Lower half of a small box on top of a cutting machine; it holds the relay that triggers the plasma source.
- The lid, made separately, covers the top and both short ends: 157 mm long and 50.5 mm high inside, 56 mm wide, open along both long sides.
- Relay: 28 × 28 × 36 mm, with a foot 48 mm across the box, centred 58 mm from the box's middle toward one end. Two M4 screws, 19 mm either side of the centre line, go into threads in the machine's top.
- Operator's side: a socket with a 22 mm bush (nut 26 mm across flats, 18 mm deep behind its bezel) and a cable gland with a 16 mm bush (nut 19 mm).
- Plugs are pulled by hand; spatter falls on the box.
- 40 a year.

The lid leaves the floor and two long sides to close, and a U does that with two bends. I cut it from 1.5 mm 5052 aluminium, which bends without cracking, and coat it pale yellow.

The U is 56 mm wide, flush with the lid, and 154 mm long, which leaves 1.5 mm at each end. Its walls end 0.5 mm under the lid's roof, so the lid seats on the machine and not on them. Inside, 53 mm takes the relay's 48 mm foot.

Two 4.5 mm holes in the floor let the relay's own screws hold relay and chassis to the machine, so no others are needed.

The socket's 22.3 mm hole and the gland's 16.3 mm hole are 24 mm up the wall, high enough for the larger nut to turn. They are 53 mm apart, with the gland nearer the relay, so its lead turns once, through a right angle, and has only 31 mm to go along the box.

The part in FreeCAD (millimetres):

```python
"""Relay chassis."""

import FreeCAD as App
import Part
from FreeCAD import Vector

CLEARANCE = {3: 3.4, 4: 4.5, 5: 5.5, 6: 6.6, 8: 9, 10: 11, 12: 13.5}


def grid(xs, ys):
    return [(x, y) for x in xs for y in ys]


def both(size):
    return (-size, size)


def about(centre, points):
    return [(centre[0] + x, centre[1] + y) for x, y in points]


def channel(width, ends, back):
    """Corners of one side of a U in sheet, from the heights of its free ends and of its back."""
    return [(-width / 2, ends), (-width / 2, back), (width / 2, back), (width / 2, ends)]


def bends(shape, height):
    """The edges along the length of the channel at a height."""
    return [
        e for e in shape.Edges
        if abs(e.CenterOfMass.x) < 0.001 and abs(e.CenterOfMass.z - height) < 0.001
    ]


SHEET = 1.5
BUSH_PLAY = 0.3  # on the holes in the wall
RELAY_BOX_L = 160
RELAY_BOX_W = 56
RELAY_BOX_H = 52
CHASSIS_L = RELAY_BOX_L - 4 * SHEET
CHASSIS_H = RELAY_BOX_H - SHEET - 0.5
CHASSIS_OUTSIDE = channel(RELAY_BOX_W, CHASSIS_H, 0)
CHASSIS_INSIDE = channel(RELAY_BOX_W - 2 * SHEET, CHASSIS_H, SHEET)
TRIGGER_AT = (-40, 24)  # on its near wall
RELAY_GLAND_AT = (13, 24)
RELAY_AT = (58, 0)
RELAY_SCREWS = grid([0], both(19))

section = [Vector(-CHASSIS_L / 2, y, z) for y, z in CHASSIS_OUTSIDE + CHASSIS_INSIDE[::-1]]
chassis = Part.Face(Part.makePolygon(section + section[:1])).extrude(Vector(CHASSIS_L, 0, 0))
chassis = chassis.makeFillet(SHEET, bends(chassis, SHEET))
chassis = chassis.makeFillet(2 * SHEET, bends(chassis, 0))

holes = []
for (x, z), diameter in ((TRIGGER_AT, 22), (RELAY_GLAND_AT, 16)):
    holes.append(
        Part.makeCylinder((diameter + BUSH_PLAY) / 2, RELAY_BOX_W, Vector(x, 0, z), Vector(0, -1, 0))
    )
for x, y in about(RELAY_AT, RELAY_SCREWS):
    holes.append(Part.makeCylinder(CLEARANCE[4] / 2, 3 * SHEET, Vector(x, y, -SHEET)))
chassis = chassis.cut(holes)

result = chassis
Part.show(result)
```
